Three joints of a robot arm have gear motors that stick out into the weather. A square block surrounds the front of each motor; this part closes off the rear.

From the block's end face, on the motor's axis:
- The face is 44 mm square with a 37 mm bore. Four long M4 screws pass through it on a 36 mm square and must also hold this part.
- The motor projects 70 mm. It is 30 mm thick, and 26 mm over the last 18 mm.
- Its cable leaves sideways 66 mm from the face, in line with the middle of one side of the square, through a gland with an M6 × 1 thread.

It must survive rain and knocks against door frames, and come off without disturbing the motor. 300 a year.

A one-piece cup has no seam to leak, so I turn it from 6061-T6 bar with its flange on, then square and drill the flange on the mill. A tube with a welded end would add a joint for little saving at 300 a year.

The bore is 33 mm, 1.5 mm clear of the motor all round, and 75 mm deep, which leaves 5 mm behind it. The wall is 3 mm because the gland screws straight into it: that gives three full turns of its 1 mm thread, with nothing reaching inwards toward the motor. The end is 3 mm thick as well.

The flange matches the block's 44 mm square and is 4 mm thick. The body is 39 mm across, so the M4 heads on the corners stand 2.5 mm clear of it and a key goes straight in. The same four screws hold can and block, and the outer end has a small chamfer.

Left dry, two joints would let rain in. The flange meets the block metal to metal, and the gland's flat 8 mm hexagon stands 0.4 mm off the round body at its edges. So the flange goes on with a thin bead of neutral-cure silicone round the block's 37 mm bore, inside the screws, which peels off when the can is removed. The land there is 3.5 mm wide at its narrowest. The gland's thread goes in with sealing compound.

The model, in build123d:

```python
"""Motor can."""

from functools import cache
from build123d import *

MOTOR_LEAD = 126
POD, POD_SCREWS, POD_BLOCK, POD_CAN, CAN_FLANGE, CAN_R, POD_BORE = 44, 36, 60, 78, 4, 19.5, 33
GLAND_THREAD = 6
CLEAR = {3: 3.4, 4: 4.5, 5: 5.5, 6: 6.6, 8: 9}
UP = (0, 0, 1)
AFT = (-1, 0, 0)
SIDES = (-1, 1)
BASE = (Align.CENTER, Align.CENTER, Align.MIN)


def corners_of(w, h, centre=(0, 0)):
    return [(centre[0] + i * w / 2, centre[1] + j * h / 2) for i in SIDES for j in SIDES]


def outline(*corners, plane=Plane.XY):
    """A sketch through corners (x, y) or (x, y, radius)."""
    with BuildSketch(plane) as sketch:
        flat = [c[:2] for c in corners]
        turn = sum(a[0] * b[1] - a[1] * b[0] for a, b in zip(flat, flat[1:] + flat[:1]))
        Polygon(*(flat if turn > 0 else flat[::-1]), align=None)
        for x, y, r in (c for c in corners if len(c) == 3):
            fillet(sketch.vertices().sort_by_distance((x, y, 0))[0], r)
    return sketch.sketch


def section(*corners):
    """The half section of a turned piece through corners (r, z) or (r, z, chamfer)."""
    points = []
    for k, corner in enumerate(corners):
        here = Vector(corner[:2])
        beside = [Vector(corners[(k + step) % len(corners)][:2]) for step in SIDES]
        points += [here + (p - here).normalized() * corner[2] for p in beside] if len(corner) == 3 else [here]
    return outline(*[(p.X, p.Y) for p in points], plane=Plane.XZ)


def drill(d, depth, spots, along=UP):
    """Holes that start at the spots; a spot without a height lies on z = 0."""
    with Locations(*[Plane(origin=Vector(p), z_dir=along) for p in spots]):
        Cylinder(d / 2, depth, align=BASE, mode=Mode.SUBTRACT)


@cache
def make_motor_can():
    with BuildPart() as can:
        with BuildSketch():
            RectangleRounded(POD, POD, 3)
        extrude(amount=CAN_FLANGE)
        revolve(section((0, 0), (CAN_R, 0), (CAN_R, POD_CAN, 1.5), (0, POD_CAN)))
        drill(POD_BORE, POD_CAN - 3, [(0, 0)])
        drill(CLEAR[4], CAN_FLANGE, corners_of(POD_SCREWS, POD_SCREWS))
        drill(GLAND_THREAD, CAN_R, [(CAN_R, 0, MOTOR_LEAD - POD_BLOCK)], AFT)  # sealed in its thread: the gland's hexagon can't seat on the round
    return can.part


result = make_motor_can()
```
